The hydraulic drive of a crawler unit hangs on a 25 mm upright plate behind the frame beam. Inside the beam, something must carry that plate's load forward. Coordinates: x rearward from the middle roller, z up from the ground.

- The drive plate's middle plane lies 60.5 mm inboard of the track's centre plane. It is welded to the back of the beam's end plate.
- The end plate's front face leans: x 883 at z 240, x 869 at z 405.
- The end plate is 16 mm thick, of S355. It is welded to the beam's two walls, whose middle planes lie 105 mm to either side of the track's centre plane.
- The underside of the beam's top is at z 405.
- A cross stiffener has its rear face at x 404 and spans z 250 to 405.
- Roller treads reach z 220 at x 565 and 810.
- Peak drive torque is 10 kN m about the cross axis, with 38 kN of track pull in the centre plane.
- Outdoor use; 300 a year.

The drive torque should go straight through the end plate, not bend it, so I put a flat plate in the drive plate's own plane. It is laser-cut S355, 15 mm thick.

At its rear edge it is 157 mm deep, from z 240 to the clip below the beam's top. If it took the whole peak torque alone, the stress would be 10 kN m / (15 x 157² / 6) = 162 MPa. The track pull adds 38 kN / (15 x 157) = 16 MPa, and 8 MPa more because the drive's axis, at z 305, lies 13 mm below the middle of that edge. That makes 186 MPa, against a yield point of 355 MPa. The end plate's welds to the beam walls share that load.

The pull also acts 60.5 mm to one side of the gusset, which makes a sideways moment of 2.3 kN m. Alone, the gusset would see 2.3 kN m / (157 x 15² / 6) = 391 MPa from it, which is over the yield point. The end plate has to carry that moment to the beam walls, in bending. The walls are 210 mm apart, and the farther one is 165.5 mm from the gusset, so the end plate sees 2.3 x 165.5 / 210 = 1.8 kN m. Over the gusset's depth alone that is 1.8 kN m / (157 x 16² / 6) = 269 MPa, which is under the yield point.

The lower edge at z 240 passes 20 mm above the roller treads. From x 740 forward it rises to z 340 at the stiffener, because the load has by then been passing into the beam's top along the weld. The rear edge follows the end plate's lean. Both upper corners are clipped by 8 mm, so the gusset clears the cross welds there.

The model, in CadQuery:

```python
"""Drive gusset, drawn flat: x is the brief's x, y is the brief's z, and the plate's middle plane lies at z = 0."""

import cadquery as cq
from math import radians, tan

BEAM_T = 10
BEAM_TOP = 415
REAR_X, REAR_LEAN, CLOSING_LOW = 892, 5, 138      # the beam's end, at the end plate's lower edge
STIFFENER_T = 8
STIFFENER_X = 400
GUSSET_T, GUSSET_LOW, GUSSET_KNEE_X, GUSSET_NOSE_Z = 15, 240, 740, 340   # it carries the drive plate on into the beam


def rear_x(z):
    """The leaning rear end of the beam at height z."""
    return REAR_X - (z - CLOSING_LOW) * tan(radians(REAR_LEAN))


front, top = STIFFENER_X + STIFFENER_T / 2, BEAM_TOP - BEAM_T
gusset = (
    cq.Workplane("XY")
    .polyline([
        (front, GUSSET_NOSE_Z),
        (GUSSET_KNEE_X, GUSSET_LOW),
        (rear_x(GUSSET_LOW), GUSSET_LOW),
        (rear_x(top), top),
        (front, top),
    ])
    .close()
    .extrude(GUSSET_T / 2, both=True)
    .edges("|Z").edges(">Y")
    .chamfer(8)
)

result = gusset
```
